The robot's wheeled stand needs something at its rear to keep shoes and trolleys off the controller's cables. They leave a window 240 mm wide, 256 to 326 mm above the floor on the stand's centre line, and drop to the ground.

Measure from that centre line and the floor. The rear panel is flat, with M5 threads behind it at ±225 mm, 150 and 171 mm up. Leave the cables a space at least 380 mm wide and 100 mm deep, open above and below. Stay between 120 and 250 mm above the floor and within 125 mm of the panel. It should survive a 300 N kick from the side. The shop is dry and indoors. Our deburring tumbler takes nothing over 400 mm long. We need 1,500 a year.

The cables need a wall on three sides and free ends, so this is a hoop bent from one strip of 3.04 mm mild steel, cut by laser and powder coated. It stands 112 mm off the panel and is 410 mm wide outside, which leaves 404 x 109 mm for the cables. Its edges lie 134 and 247 mm above the floor.

A 300 N side kick puts 150 N on each side wall. At 110 mm from the panel that is 16.5 N m, on a section of 113 x 3.04² / 6 = 174 mm³: 95 MPa, against a yield of 235.

The two outer corners have a 25 mm inside radius, since legs and cables rub there. The ears bend tightly, at 3.04 mm, which leaves flat metal round the screws. Their 6 mm holes take up error over the 450 mm between the M5 threads. Across the ears the piece is 478 mm, too long for the tumbler, so its edges are broken 0.25 mm by brushing.

The part in FreeCAD (millimetres):

```python
"""Lower cable guard.

x runs across the stand, y up and z away from the rear panel. The origin is at the lower outer corner of one ear,
on the panel's face: 239 mm from the stand's centre line and 134 mm above the floor.
"""

import math
import FreeCAD as App
import Part
from FreeCAD import Vector

BRUSHED_EDGE = 0.25
CLEAR = {2: 2.4, 3: 3.4, 4: 4.5, 5: 5.5, 6: 6.6, 8: 9, 10: 11, 12: 13.5}


def polar(radius, angle, about=(0, 0)):
    return (about[0] + radius * math.cos(math.radians(angle)), about[1] + radius * math.sin(math.radians(angle)))


def grid(us, vs):
    return tuple((u, v) for u in us for v in vs)


FRAME_Z = (102, 620)
RAIL = (40, 80, 5)
SKIN_LAP = 18
END_SCREW_Y = 225
STRAP, STRAP_EAR, GUARD_CORNER, GUARD_SCREW_Z = 3.04, 34, 25, 8
LOWER_GUARD = (410, 112, 113, 134)  # width, depth, height, lower edge

SKIN_EDGE = 7
RAIL_SCREW_Z = RAIL[1] / 2 - SKIN_LAP + SKIN_EDGE
RAIL_Z = (FRAME_Z[0] + RAIL[1] / 2, FRAME_Z[1] - RAIL[1] / 2)

width, depth, height, low = LOWER_GUARD
rows = (RAIL_Z[0] + GUARD_SCREW_Z, RAIL_Z[0] + RAIL_SCREW_Z)
ear = STRAP_EAR - STRAP
end = width + 2 * STRAP_EAR
inset = width / 2 + STRAP_EAR - END_SCREW_Y


def skin(level):
    """One side of the bent strap, from ear to ear, at a level above the face that lies on the panel."""
    foot, corner = 2 * STRAP - level, GUARD_CORNER + level
    corner_x, corner_z = STRAP_EAR + STRAP + GUARD_CORNER, depth - STRAP - GUARD_CORNER
    bends = (
        ((ear, 2 * STRAP), foot, -90, 0),
        ((corner_x, corner_z), corner, 180, 90),
        ((end - corner_x, corner_z), corner, 90, 0),
        ((end - ear, 2 * STRAP), foot, 180, 270),
    )
    edges, last = [], Vector(0, 0, level)
    for centre, radius, start, stop in bends:
        points = []
        for angle in (start, (start + stop) / 2, stop):
            x, z = polar(radius, angle, centre)
            points.append(Vector(x, 0, z))
        edges.append(Part.LineSegment(last, points[0]).toShape())
        edges.append(Part.Arc(*points).toShape())
        last = points[2]
    edges.append(Part.LineSegment(last, Vector(end, 0, level)).toShape())
    return edges


# A hoop, open above and below, behind which the controller's cables run down the stand.
first_end = Part.LineSegment(Vector(0, 0, STRAP), Vector(0, 0, 0)).toShape()
last_end = Part.LineSegment(Vector(end, 0, 0), Vector(end, 0, STRAP)).toShape()
profile = Part.Face(Part.Wire(skin(0) + [last_end] + skin(STRAP)[::-1] + [first_end]))
part = profile.extrude(Vector(0, height, 0))

# Rounded corners of the ears
part = part.makeFillet(4, [e for e in part.Edges if abs(e.Length - STRAP) < 1e-4])

# Screw holes
holes = [
    Part.makeCylinder((CLEAR[5] + 0.5) / 2, STRAP + 2, Vector(x, y, -1))
    for x, y in grid((inset, end - inset), [z - low for z in rows])
]
part = part.cut(holes)

# Break every sharp edge; the bend lines are as long as the guard is high, the other smooth edges as long as the strap is thick
sharp = [e for e in part.Edges if abs(e.Length - height) > 1e-4 and abs(e.Length - STRAP) > 1e-4]
part = part.makeChamfer(BRUSHED_EDGE, sharp)

result = part
Part.show(result)
```
